This block stands on the sheet-metal deck of a syringe pump and holds the far ends of its two guide rods and its lead screw. Measured from the deck and the screw's axis, the rods (5.96 mm) lie 11.1 mm up and 17.8 mm to each side. The screw also lies 11.1 mm up; its 4 mm journal reaches 9.3 mm into the block and turns in a bush 8 mm across and 8 mm long. Two M4 screws come up through the deck, 8 mm to each side of the screw. The pump runs on mains, and these screws also earth the block and its rods to the deck. The pump's thrust closes elsewhere, but when a blocked line stalls the motor, the rods can bring a couple of 6.9 N m that tips the block along the screw. Rods must go in from the inner side and be locked without play. Indoor bench, 1,200 a year.

What matters is that three bores stay parallel and at their pitch, so I mill the block from aluminium 6061-T6 with outline and bores in one set-up, then anodise it with the M4 and M3 threads plugged. The film insulates, and the block is earthed through its M4 screws and the rods through their set screws, so these threads must stay bare.

It is 19.05 mm long, 47.6 mm wide and 20 mm high. If the whole couple came here, the two deck screws would share 6,900 / 9.5 = 726 N, about 363 N each, which M4 threads 10.5 mm deep carry easily.

The rod bores are 6 mm and go right through, which suits reaming. An M3 set screw from each side locks its rod. The bush seat is 9 mm deep, so the bush sits 1 mm below the face; a 4.5 mm relief behind it clears the journal's end. The M4 holes pass 2 mm from the line of the bush seat. The top edges are rounded to 6 mm.

The part in build123d (millimetres):

```python
"""End block. Its origin lies under its left face."""

import math
from build123d import *

TAP_DRILL = {3: 2.5, 4: 3.3}
LEAD_IN = 0.3  # chamfer at the mouth of a bore
DRILL_POINT = 140
AXIS_H = 11.1  # rods and screw over the deck
ROD_HOLE = 6
ROD_Y = 17.8
BLOCK_T = 19.05  # along x, as the screw runs
BLOCK_FRONT = -23.8
TOP_R = 6
END_H = 20
ROD_SCREW_X = 4  # set screws, from the end block's left face
BLOCK_SCREW_Y = 8
BLOCK_THREAD_L, BLOCK_DRILL_L = 10.5, 13
BUSH_OD, BUSH_L, BUSH_SUNK = 8, 8, 1
JOURNAL_CLEAR_D, JOURNAL_CLEAR_L = 4.5, 12


def facing(at, way):
    return Plane(at, z_dir=way)


def bore(d, depth, lead_in=0.0, point=False):
    """A hole from z = 0 along +z, with its lead-in and the cone of its drill."""
    r = d / 2
    tip = r / math.tan(math.radians(DRILL_POINT / 2)) if point else 0
    mouth = [(r + lead_in, 0), (r, lead_in)] if lead_in else [(r, 0)]
    with BuildPart(mode=Mode.PRIVATE) as hole:
        with BuildSketch(Plane.XZ):
            Polygon((0, 0), *mouth, (r, depth), (0, depth + tip), align=None)
        revolve(axis=Axis.Z)
    return hole.part


def tapped(m, thread_l, drill_l):
    """A blind tapped hole from z = 0 along +z."""
    with BuildPart(mode=Mode.PRIVATE) as hole:
        add(bore(m, thread_l))
        add(bore(TAP_DRILL[m], drill_l, point=True))
    return hole.part


with BuildPart() as block:
    Box(BLOCK_T, -2 * BLOCK_FRONT, END_H, align=(Align.MIN, Align.CENTER, Align.MIN))
    fillet(block.edges().filter_by(Axis.X).group_by(Axis.Z)[-1], TOP_R)
    with Locations(*[facing((BLOCK_T, s * ROD_Y, AXIS_H), (-1, 0, 0)) for s in (-1, 1)]):
        add(bore(ROD_HOLE, BLOCK_T, LEAD_IN), mode=Mode.SUBTRACT)
    with Locations(facing((BLOCK_T, 0, AXIS_H), (-1, 0, 0))):
        add(bore(BUSH_OD, BUSH_SUNK + BUSH_L, LEAD_IN), mode=Mode.SUBTRACT)
        add(bore(JOURNAL_CLEAR_D, JOURNAL_CLEAR_L, point=True), mode=Mode.SUBTRACT)
    with Locations(*[(BLOCK_T / 2, s * BLOCK_SCREW_Y) for s in (-1, 1)]):
        add(tapped(4, BLOCK_THREAD_L, BLOCK_DRILL_L), mode=Mode.SUBTRACT)
    with Locations(*[facing((ROD_SCREW_X, s * ROD_Y, AXIS_H), (0, s, 0)) for s in (-1, 1)]):
        add(bore(3, -BLOCK_FRONT - ROD_Y), mode=Mode.SUBTRACT)

result = block.part
```
